This piece joins a toddler's elbow stump to the forearm of a prosthetic arm. Datum: x along the forearm's axis from the wrist seam toward the elbow, z up.

- Forearm: ends at x = 56, 54 mm outside and 50 mm inside, and narrows by 0.32 mm in diameter per mm toward the wrist.
- Two forearm lugs take M3 countersunk screws: above at x = 47, 13 mm wide, seat 20 mm from the axis; below at x = 50, 9 mm wide, seat 21.7 mm.
- The rim of an oil manifold inside the forearm ends at x = 42.85. Hold it there against 155 N toward the elbow. The rim is notched for both lugs, and at the top for a boss under the lug too. Leave the middle open: within 12.5 mm of the axis the manifold's hose socket and fill port run on to x = 58, and from there the hose goes out through the cover.
- A soft liner, to the scan: closed at x = 85.5, with a 2 mm vent there; 43.5 x 41.5 mm at x = 98, 50 x 50 at 112 and 52 x 54 at 129, centred at z = -6, -10.6 and -17.6. At the end it tips down 31 degrees. A bead 2.5 mm high runs round it at x = 96 to 99.5. Support its upper half.
- A bonded cover closes the underside, below a line through (60.5, 2.3), (84.5, 3.9) and (126, -18.2) in x and z, rounded there by 4, 30 and 3 mm. From x = 66 to 103 its inner leaf laps 2.5 mm past that line, 1.15 mm under the outside.
- It must go in a 90 mm sleeve, and stand baths and a 90 N pull.
- 40 a year, each different.

Every socket follows one scan, so a mould would serve one child. Sintered PA12 needs no tool and can carry an inner shell inside an outer one in a single piece.

The outer wall is 2 mm in front and 1.6 mm round the cuff, where the inner cradle stiffens it. The brim thickens to 2.4 mm and is rounded by 1 mm for the skin. The cradle is 1 mm thick and has a groove for the liner's bead. A 2 mm vent at its tip lets air out as the stump goes in.

In front, a spigot 13 mm long and 1.8 mm thick slides into the forearm and ends at x = 43, just behind the manifold's rim. Notches for the two lugs stop it turning. Behind each lug a boss takes an M3 heat-set insert, 4 mm long, in a 4 mm hole; the insert's knurls must be wider than the hole, so that they melt into the nylon. The upper boss starts at x = 42.5, in the notch of the manifold's rim. Half of 155 N on 16 mm² is about 5 MPa, which nylon bears easily. A ridge 11 mm wide runs along the top.

The part in FreeCAD (millimetres):

```python
"""Socket."""

import math
import FreeCAD as App
import Part
from FreeCAD import Vector

WALL = 2
LAP_SKIN = 1.0  # the outer leaf of a half lap
LAP = 2.5
GLUE = 0.15
SEAM = 0.3
SEAM_BEVEL = 0.3
LEAD_IN = 0.5
WRIST_R, FOREARM_R, FOREARM_L = 18, 27, 56
SOCKET_SPIGOT_L = 13
SOCKET_SPIGOT_T = 1.8
TOP_FIXING, LOW_FIXING = (47, 1, 20, 13), (50, -1, 21.7, 9)  # x, side, seat, width
BOSS_L, BOSS_SIDE = 9, 1  # the insert's boss is so much wider than the lug at each side, where it joins the spigot
INSERT_D, INSERT_L = 4, 4  # heat-set, M3 x 4
CONE_END = (88, 32.6)
BULGE_Z, FRONT_BLEND_R, REAR_BLEND_R = -2.7, 8, 3
BULGE_PROFILE = [(68.5, 24.7), (76.5, 31.2), (83, 34.5), (92, 36.1), (100, 35.4), (106, 33.8), (109.4, 31.4), (111, 27)]
CUFF_ROWS = [(95, -2.7, 6, 62.5, 67), (104, -5, 13, 62, 69.5), (113, -9.3, 20, 60.5, 68), (122, -14, 26, 59.3, 64), (130.3, -18.6, 31, 58, 59.5)]
CUFF_WALL, BRIM_T, BRIM_R = 1.6, 2.4, 1  # the cradle stiffens the cuff
FLAP_EDGE = [(60.5, -60), (60.5, 2.3), (84.5, 3.9), (126, -18.2)]
FLAP_CORNER_R = [4, 30, 3]
FLAP_TAIL, OPENING_TAIL = [(133, -60)], [(170, -5), (170, -60)]  # they round the rear corners of flap and cuff
FLAP_LAP_X = (66, 103)  # behind this the flap is bonded edge to edge
RIDGE_X, RIDGE_L, RIDGE_W, RIDGE_TOP, RIDGE_SLOPE, RIDGE_R = 61, 31, 11, 30.2, 5.5, 2.8
RIDGE_H = 7  # only its top stands out; what lies deeper than LAP_IN under the outside is cut away
CRADLE_T = 1
LINER_ROWS = [(85.5, -4.5, 0, 10, 10), (87.6, -4.6, 0, 23, 22), (92, -5, 4, 35, 33.5), (98, -6, 10, 43.5, 41.5), (105, -7.9, 17, 48.3, 46.5), (112.5, -10.6, 23, 50.2, 50), (121, -14.3, 28, 51, 52.8), (128.6, -17.6, 31, 52, 54.4)]
LINER_SECTIONS = 18
BEAD_X, BEAD_H = (96, 99.5), 2.5  # the liner's bead lies in a groove all round the cradle
VENT_D = 2  # through the liner's tip and the cradle: the air gets out, so that the stump seats behind the pads
CRADLE_SPLIT_Z, CRADLE_ROOT, WEB_W = -5.5, (1, 4.5), 32  # the root fills the cuff, this far inside the liner's rim
OVAL_POINTS = 16
SEAT_L = 3


def forearm_r(x):
    return WRIST_R + (FOREARM_R - WRIST_R) * x / FOREARM_L


SPIGOT_X = FOREARM_L - SOCKET_SPIGOT_L
SEAT_X = SPIGOT_X - SEAT_L
LAP_OUT, LAP_IN = LAP_SKIN, LAP_SKIN + GLUE
RIB_ROOT = LAP_IN + 0.3  # how far under the outside the cradle's web begins
KEEL = Vector(0, 0, -1)


def across(x, z, tilt):
    """A plane across the limb; with a positive tilt the limb falls toward the fingers."""
    a = math.radians(tilt)
    turn = App.Rotation(Vector(0, 1, 0), Vector(-math.sin(a), 0, math.cos(a)), Vector(math.cos(a), 0, math.sin(a)), "ZXY")
    return App.Placement(Vector(x, 0, z), turn)


def ring(plane, points):
    curve = Part.BSplineCurve()
    curve.interpolate(Points=[plane.multVec(p) for p in points], PeriodicFlag=True, Parameters=[float(k) for k in range(len(points) + 1)])
    return Part.Wire([curve.toShape()])


def cuff_loft(rows, inset=0):
    """A smooth body through ovals (x, z, tilt, width, height)."""
    turns = [k * math.tau / OVAL_POINTS for k in range(OVAL_POINTS)]
    rings = [ring(across(x, z, -tilt), [Vector((width / 2 - inset) * math.sin(t), (inset - height / 2) * math.cos(t), 0) for t in turns]) for x, z, tilt, width, height in rows]
    return Part.makeLoft(rings, True, False, False, 8)


def even(rows, count, places=3):
    """Rows at even steps, on curves through the given ones that never overshoot them."""
    steps = [math.dist(a[:places], b[:places]) for a, b in zip(rows, rows[1:])]
    rates = [[(v - u) / h for u, v in zip(a, b)] for a, b, h in zip(rows, rows[1:], steps)]
    slopes = [rates[0], *([2 * p * q / (p + q) if p * q > 0 else 0 for p, q in zip(a, b)] for a, b in zip(rates, rates[1:])), rates[-1]]
    out = []
    for i in range(count):
        s, k = i * sum(steps) / (count - 1), 0
        while k < len(steps) - 1 and s > steps[k]:
            s, k = s - steps[k], k + 1
        t, h = s / steps[k], steps[k]
        out.append([(1 + 2 * t) * (1 - t) ** 2 * a + t * (1 - t) ** 2 * h * p + t * t * (3 - 2 * t) * b + t * t * (t - 1) * h * q for a, b, p, q in zip(rows[k], rows[k + 1], slopes[k], slopes[k + 1])])
    return out


def turned(points, way=Vector(0, 1, 0)):
    """The outline (x, r), drawn that way from the x axis and revolved about it."""
    corners = [Vector(x, 0, 0) + way * r for x, r in points]
    return Part.Face(Part.makePolygon(corners + corners[:1])).revolve(Vector(0, 0, 0), Vector(1, 0, 0), 360)


def block(x, y, z):
    return Part.makeBox(x[1] - x[0], y[1] - y[0], z[1] - z[0], Vector(x[0], y[0], z[0]))


def side_cut(outline, radii, grow=0):
    """A side outline (clockwise) with its inner corners rounded, grown and run right across the arm."""
    points = [Vector(x, -50, z) for x, z in outline]
    ways = [(b - a).normalize() for a, b in zip(points, points[1:] + points[:1])]
    outs = [Vector(-way.z, 0, way.x) for way in ways]
    corners = [p + (a + b) * (grow / (1 + a.dot(b))) for p, a, b in zip(points, outs[-1:] + outs, outs)]
    body = Part.Face(Part.makePolygon(corners + corners[:1])).extrude(Vector(0, 100, 0))
    for k, radius in enumerate(radii, 1):
        middle = corners[k] + Vector(0, 50, 0)
        hollow = outs[k - 1].dot(ways[k]) > 0
        edges = [e for e in body.Edges if e.CenterOfMass.distanceToPoint(middle) < 1e-3]
        body = body.makeFillet(radius - grow if hollow else radius + grow, edges)
    return body


def cone(inset, x0=-1, x1=FOREARM_L + 1):
    return turned([(x0, 0), (x0, forearm_r(x0) - inset), (x1, forearm_r(x1) - inset), (x1, 0)])


def flared(side, half, foot, start, end):
    """A bar along the forearm that widens from its foot toward the wall."""
    corners = [Vector(start, way * (half + rise / 2), side * (foot + rise)) for way, rise in ((-1, 0), (1, 0), (1, 12), (-1, 12))]
    return Part.Face(Part.makePolygon(corners + corners[:1])).extrude(Vector(end - start, 0, 0))


def lug(fixing, start, grow=0):
    """The forearm's lug under a socket screw; it also keys manifold and socket."""
    x, side, seat, width = fixing
    return flared(side, width / 2 + grow, seat - grow, start - grow, FOREARM_L - LEAD_IN + grow)


def insert_boss(fixing):
    """The boss in the socket's spigot that takes a screw's insert."""
    x, side, seat, width = fixing
    return flared(side, width / 2 + BOSS_SIDE, seat - GLUE - INSERT_L, min(x - BOSS_L / 2, SPIGOT_X), x + BOSS_L / 2)


def edges_round(body, x0, x1):
    """The edges that run round the limb, with their centres between x0 and x1."""
    return [e for e in body.Edges if x0 < e.CenterOfMass.x < x1 and e.BoundBox.YLength > 5]


def socket_front(inset):
    """Cone and bulge."""
    points = [Vector(x, r, 0) for x, r in BULGE_PROFILE]
    ways = [(points[min(k + 1, len(points) - 1)] - points[max(k - 1, 0)]).normalize() for k in range(len(points))]
    points = [p + Vector(way.y, -way.x, 0) * inset for p, way in zip(points, ways)]
    start = [(FOREARM_L, FOREARM_R - inset)] if inset else [(FOREARM_L, FOREARM_R - SEAM_BEVEL), (FOREARM_L + SEAM_BEVEL, forearm_r(FOREARM_L + SEAM_BEVEL))]
    points = [Vector(p.x, 0, BULGE_Z - p.y) for p in points]
    curve = Part.BSplineCurve()
    curve.interpolate(points)
    sides = Part.makePolygon([points[-1], Vector(points[-1].x, 0, BULGE_Z), Vector(points[0].x, 0, BULGE_Z), points[0]])
    bulge = Part.Face(Part.Wire([curve.toShape(), *sides.Edges])).revolve(Vector(0, 0, BULGE_Z), Vector(1, 0, 0), 360)
    body = bulge.fuse(turned([(FOREARM_L, 0), *start, (CONE_END[0], CONE_END[1] - inset), (CONE_END[0], 0)], KEEL))
    if not inset:
        body = body.makeFillet(FRONT_BLEND_R, edges_round(body, 60, 100))
    return body


def socket_shell(rows):
    """The whole wall of the socket, with its brim rounded."""
    *front, (x, z, tilt, width, height) = rows
    brim = (x, z, tilt, width - 2 * (BRIM_T - CUFF_WALL), height - 2 * (BRIM_T - CUFF_WALL))
    room = socket_front(WALL).fuse(cuff_loft([*front, brim], CUFF_WALL))
    shell = socket_front(0).fuse(cuff_loft(rows))
    shell = shell.makeFillet(REAR_BLEND_R, edges_round(shell, 92, 115))
    shell = shell.cut(room)
    rim = max((f for f in shell.Faces if isinstance(f.Surface, Part.Plane)), key=lambda f: f.CenterOfMass.x)
    return shell.makeFillet(BRIM_R, rim.Edges)


def flap_lap(inset, grow=0):
    lap = side_cut(FLAP_EDGE + FLAP_TAIL, FLAP_CORNER_R, LAP + grow)
    lap = lap.common(block((FLAP_LAP_X[0] - grow, FLAP_LAP_X[1] + grow), (-45, 45), (-20, 20)))
    return lap.common(socket_front(inset))


def ridge():
    body = Part.makeBox(RIDGE_L, RIDGE_W, RIDGE_H, Vector(0, -RIDGE_W / 2, -RIDGE_H))
    body = body.makeFillet(RIDGE_R, body.Edges)
    body.Placement = App.Placement(Vector(RIDGE_X, 0, RIDGE_TOP), App.Rotation(Vector(0, 1, 0), -RIDGE_SLOPE))
    return body.cut(socket_front(LAP_IN))


def liner_body(inset):
    """The liner's outside."""
    rows = even(LINER_ROWS, LINER_SECTIONS, 4)
    flares = [math.radians(80), *(math.atan2((b[4] - a[4]) / 2, b[0] - a[0]) for a, b in zip(rows, rows[2:])), 0]
    return cuff_loft([(x + inset * math.sin(flare), z, tilt, width - 2 * inset * math.cos(flare), height - 2 * inset * math.cos(flare)) for (x, z, tilt, width, height), flare in zip(rows, flares)])


def inside_rim(near, far):
    """The room between two distances inside the liner's rim."""
    x, z, tilt, *_ = LINER_ROWS[-1]
    room = block((-100, 100), (-100, 100), (-far, -near))
    room.Placement = across(x, z, -tilt).multiply(room.Placement)
    return room


def liner_outside(grow=0):
    """The liner with its bead, as a solid."""
    bead = liner_body(-BEAD_H - grow).common(block((BEAD_X[0] - 2 * grow, BEAD_X[1] + grow), (-45, 45), (-45, 45)))
    return bead.fuse(liner_body(-grow))


def vent():
    x, z, *_ = LINER_ROWS[0]
    return turned([(x - WALL, 0), (x - WALL, VENT_D / 2), (x + WALL, VENT_D / 2), (x + WALL, 0)], KEEL).translated(Vector(0, 0, z))


def cradle(rows):
    """The inner socket. Its root fills the cuff of those rows, and a web above and one below stay its groove."""
    root = cuff_loft(rows, WALL / 2).common(inside_rim(*CRADLE_ROOT))
    web = block((BEAD_X[0], BEAD_X[0] + CRADLE_T), (-WEB_W / 2, WEB_W / 2), (-45, 45)).common(socket_front(RIB_ROOT))
    band = liner_body(-BEAD_H - CRADLE_T).common(block((BEAD_X[0] - CRADLE_T, BEAD_X[1] + CRADLE_T), (-45, 45), (-45, 45)))
    body = liner_body(-CRADLE_T).common(inside_rim(CRADLE_ROOT[1] - 1, 100))
    for part in (root, band, web):
        body = body.fuse(part)
    return body.cut(liner_outside(GLUE / 3)).cut(vent())


def cradle_cut(tail, grow):
    """The cradle's halves part at the liner's widest line, and then along the flap's edge."""
    (front, low), _, (x0, z0), (x1, z1) = FLAP_EDGE
    bend = x0 + (x1 - x0) * (CRADLE_SPLIT_Z - z0) / (z1 - z0)
    return side_cut([(front, low), (front, CRADLE_SPLIT_Z), (bend, CRADLE_SPLIT_Z), (x1, z1), *tail], FLAP_CORNER_R, grow)


def outer(x):
    return forearm_r(x) - WALL - GLUE


def inner(x):
    return outer(x) - SOCKET_SPIGOT_T


spigot = turned([(SPIGOT_X, inner(SPIGOT_X)), (SPIGOT_X, outer(SPIGOT_X) - LEAD_IN), (SPIGOT_X + LEAD_IN, outer(SPIGOT_X + LEAD_IN)), (FOREARM_L, outer(FOREARM_L)),
                 (FOREARM_L, FOREARM_R - 1), (FOREARM_L + 3.5, FOREARM_R - 1), (FOREARM_L + 1.5, inner(FOREARM_L)), (FOREARM_L, inner(FOREARM_L))])
for fixing in (TOP_FIXING, LOW_FIXING):
    spigot = spigot.fuse(insert_boss(fixing).common(cone(WALL + SOCKET_SPIGOT_T / 2)))
spigot = spigot.removeSplitter()
for fixing in (TOP_FIXING, LOW_FIXING):
    x, side, seat, width = fixing
    spigot = spigot.cut(lug(fixing, SEAT_X, GLUE))
    spigot = spigot.cut(Part.makeCylinder(INSERT_D / 2, 3 * INSERT_L, Vector(x, 0, side * seat - 1.5 * INSERT_L)))

socket = socket_shell(CUFF_ROWS)
socket = socket.cut(side_cut(FLAP_EDGE + OPENING_TAIL, FLAP_CORNER_R, SEAM / 2))
socket = socket.cut(flap_lap(LAP_OUT, GLUE))
socket = socket.fuse(ridge())
socket = socket.fuse(spigot)
socket = socket.fuse(cradle(CUFF_ROWS).cut(cradle_cut(OPENING_TAIL, SEAM / 2)))

result = socket.removeSplitter()
Part.show(result)
```
